- Caps the two rear arms of a quadcopter and clamps them down onto the deck below.
- Datum: aircraft centre, x forward, y left, in mm.
- Outer arm screws end in M3 press nuts held in this part at (−46.49, ±17.15). Each nut has a 6 mm flange on top and a serrated shank 1.8 mm long for a 4.2 mm hole.
- Inner M3 screws pass through at (−40.19, ±5.78) into 6 mm posts that stand on it.
- The arms run outward at 61° to x and are 11 mm wide at the nuts. At y ±4.7 their rear edges lie at x −46.7.
- Boards need the space forward of x −34.
- Two 2.5 mm cable ties must hang from it behind the arms, near y ±4.7.
- Each arm pushes up with 78 N at its nut. Bared wires may touch the part.
- Quantity: 500 a year.

The nut sets the thickness: a 1.8 mm shank needs a hole at least that deep and must not stand proud onto the arm, so the sheet is 2 mm. Phenolic laminate insulates and is routed to outline.

The part follows the arms' edges and runs 5.4 mm past each nut, which leaves about 3.4 mm of laminate beside the 4.2 mm hole. One piece spans both arms, so the pair is tied together above as well as below. Its front edge is straight at x −35.5, clear of the boards.

Two rounded lobes reach back to x −51.6 for the ties. Each has a slot 4 mm long and 2 mm wide, centred at x −48. The arm covers the slot's front end, but nearly 3 mm stays open behind it for a 2.5 mm tie. The wall outside the slot is only about 1.3 mm, enough for leads but not for lifting the aircraft.

The model, in build123d:

```python
"""Rear brace."""

import math
from collections import namedtuple
from build123d import *

MOTOR_X, MOTOR_Y = 78, 74
End = namedtuple("End", "way angle reach bay")  # toward +x or -x; arm to long axis; motor to press nut; middle to arm roots
FRONT = End(1, 59, 58.5, 35)
REAR = End(-1, 61, 65, 35.5)
CLAMP_PITCH = 13  # press nut to standoff, along the arm
BRACE_T = 2
PLATE_CHAMFER = 0.3
LEAD_IN = 0.3  # at both mouths of each clamp hole
M3_CLEAR = 3.2
SHANK_W = 9
FLARE_START = 14
FLARE_ANGLE = 4
EAR_PAST_NUT, EAR_R = 5.4, 2
INSIDE_R = 1.5
NUT_HOLE = 4.2
NOSE_X, NOSE_HALF_W, NOSE_R = 49.5, 7.5, 1
TAIL_START = 10  # half width at which the rear brace leaves the arms' edges
TAIL = [(-52, 6, 3), (-49.5, 0, 3)]  # the lobe round a tie slot, and the dip between the two
TIE_SLOT_AT, TIE_SLOT_L, SLOT_W = (-48, 4.7), 4, 2
ON_FLOOR = (Align.CENTER, Align.CENTER, Align.MIN)


def on_frame(end, along, across=0):
    """A point of that end's left arm, in the frame's plan."""
    c, s = math.cos(math.radians(end.angle)), math.sin(math.radians(end.angle))
    return end.way * (MOTOR_X + along * c + across * s), MOTOR_Y + along * s - across * c


def arm_edge(end, side, past_nut):
    """A point on the flared edge of the left arm; side 1 faces away from the boards, -1 toward them."""
    half = SHANK_W / 2 + (FLARE_START - past_nut) * math.tan(math.radians(FLARE_ANGLE))
    return on_frame(end, past_nut - end.reach, side * half)


def edge_at(end, side, x=None, y=None):
    """Where that edge reaches x or y."""
    (x0, y0), (x1, y1) = arm_edge(end, side, 0), arm_edge(end, side, 1)
    t = (y - y0) / (y1 - y0) if x is None else (x - x0) / (x1 - x0)
    return x0 + t * (x1 - x0), y0 + t * (y1 - y0)


def both_sides(*points):
    return [(x, side * y) for x, y in points for side in (1, -1)]


def nut_points(*ends):
    return both_sides(*(on_frame(end, -end.reach) for end in ends))


def post_points(*ends):
    return both_sides(*(on_frame(end, -end.reach - CLAMP_PITCH) for end in ends))


def mirrored(corners):
    """The left half's corners, followed by the right half's."""
    return corners + [(x, -y, r) for x, y, r in reversed(corners) if abs(y) > 1e-6]


def rounded(corners):
    """A face through corners (x, y, radius)."""
    turn = sum(a[0] * b[1] - a[1] * b[0] for a, b in zip(corners, corners[1:] + corners[:1]))
    with BuildSketch(mode=Mode.PRIVATE) as outline:
        Polygon(*[c[:2] for c in (corners if turn > 0 else corners[::-1])], align=None)
        for x, y, radius in corners:
            if radius:
                fillet(outline.vertices().sort_by_distance((x, y, 0))[0], radius)
    return outline.sketch


def ear(end):
    """The corners of an ear's tip, the one away from the boards first."""
    return [(*arm_edge(end, side, EAR_PAST_NUT), EAR_R) for side in (1, -1)]


def rims(part):
    """The outer edges of a plate's two faces."""
    faces = part.faces().filter_by(Plane.XY).sort_by(Axis.Z)
    return faces[0].outer_wire().edges() + faces[-1].outer_wire().edges()


def clamp_holes(points, d, thickness):
    """Through holes with a lead-in at each mouth, as a tool to take from a plate."""
    with BuildPart(mode=Mode.PRIVATE) as holes:
        with Locations(*points):
            Cylinder(d / 2, thickness, align=ON_FLOOR)
            with Locations(Pos(), Pos(0, 0, thickness) * Rot(180, 0, 0)):
                Cone(d / 2 + LEAD_IN, d / 2, LEAD_IN, align=ON_FLOOR)
    return holes.part


def brace_outline(end):
    if end is FRONT:
        edge = [(NOSE_X, 0, NOSE_R), (*edge_at(end, 1, y=NOSE_HALF_W), INSIDE_R)]
    else:
        edge = [*TAIL[::-1], (*edge_at(end, 1, y=TAIL_START), 2 * INSIDE_R)]
    return rounded(mirrored([*edge, *ear(end), (*edge_at(end, -1, x=end.way * end.bay), EAR_R)]))


end = REAR

with BuildPart() as part:
    extrude(brace_outline(end), BRACE_T)
    chamfer(rims(part), PLATE_CHAMFER)
    add(clamp_holes(nut_points(end), NUT_HOLE, BRACE_T), mode=Mode.SUBTRACT)
    add(clamp_holes(post_points(end), M3_CLEAR, BRACE_T), mode=Mode.SUBTRACT)
    if end is REAR:
        with BuildSketch():
            with Locations(*both_sides(TIE_SLOT_AT)):
                SlotOverall(TIE_SLOT_L, SLOT_W)
        extrude(amount=BRACE_T, mode=Mode.SUBTRACT)

result = part.part
```
